Hoses and a cable enter an underwater crawler through a stacked clamp, and this is its outermost layer, which closes over a 30 mm hose and a 12 mm cable. Both lie with their centres in the face of the layer below, the cable 40 mm below the hose; M8 bolts come through that face 23.5 mm below and 30 mm above the hose's centre, and the layer below is 20 mm thick along the hose and reaches from 54 mm below to 42 mm above it. A separate rope takes the tether's pull, so the clamp only has to stop the lines from creeping; 80 are needed a year.

Acetal takes up little water, does not corrode and is smooth enough not to chafe a hose cover. For 80 pieces a year a mould would not pay, so the profile is milled from 20 mm plate and the two bolt holes are drilled across it. A laser would melt and taper so thick a cut, and acetal burns easily and gives off formaldehyde.

The block is 96 mm high, to match the layer below, and 24 mm deep. Its half-round seats have diameters of 29.2 and 11.2 mm, 0.8 mm less than the lines, so the bolts squeeze the rubber before the faces meet and cannot crush it further.

Behind the large seat 9.4 mm of material remains. The 9 mm bolt holes pass 4.4 mm from it at the nearest point, and one lies between the two lines, close enough to press on both.

CAD program (build123d, mm):

```python
"""Clamp cap. x points outward, and the face of the layer below is at x = 66; y points up, with the hose's centre at y = 432; z runs along the hose."""

from build123d import *

X, Y, Z = Vector(1, 0, 0), Vector(0, 1, 0), Vector(0, 0, 1)
CUT = Mode.SUBTRACT
CLEAR = {3: 3.4, 5: 5.5, 6: 6.6, 8: 9, 10: 11, 12: 13.5, 16: 17.5, 20: 20.5, 22: 22.5, 32: 32.5}  # clearance holes by thread
CLAMP_T = 20
CLAMP_Z = (378, 474)
CLAMP_OUT = (0, 26, 66, 90)
CLAMP_GRIP = 0.8
CLAMP_BOLTS_Z = (408.5, 462)
CLAMP_BORES = ((28, CLAMP_OUT[1], 432), (30, CLAMP_OUT[2], 432), (16, CLAMP_OUT[1], 392), (12, CLAMP_OUT[2], 392))  # diameter of each hose or cable, then x and y of its centre; the two at x = 26 lie between the lower layers and miss this one


def at(x, y, z, up=Z, side=None):
    """The place at x, y, z with a piece's z along up and its x along side."""
    return Plane((x, y, z), x_dir=side or (Y if abs(up.X) > 0.99 else X), z_dir=up).location


def rod(d, z0, z1, places=((0, 0),), mode=Mode.ADD):
    with Locations(*[(x, y, (z0 + z1) / 2) for x, y in places]):
        Cylinder(d / 2, abs(z1 - z0), mode=mode)


def block(x, y, z, mode=Mode.ADD):
    with Locations((sum(x) / 2, sum(y) / 2, sum(z) / 2)):
        Box(abs(x[1] - x[0]), abs(y[1] - y[0]), abs(z[1] - z[0]), mode=mode)


def peg(d, start, way, length, mode=Mode.ADD):
    with Locations(at(*start, way)):
        Cylinder(d / 2, length, align=(Align.CENTER, Align.CENTER, Align.MIN), mode=mode)


def bore(d, start, way, depth):
    peg(d, start, way, depth, CUT)


number = 2

with BuildPart() as part:
    block(CLAMP_OUT[number : number + 2], CLAMP_Z, (0, CLAMP_T))
    for d, out, z in CLAMP_BORES:
        rod(d - CLAMP_GRIP, 0, CLAMP_T, [(out, z)], CUT)
    for z in CLAMP_BOLTS_Z:
        bore(CLEAR[8], (0, z, CLAMP_T / 2), X, CLAMP_OUT[-1])

result = part.part
```
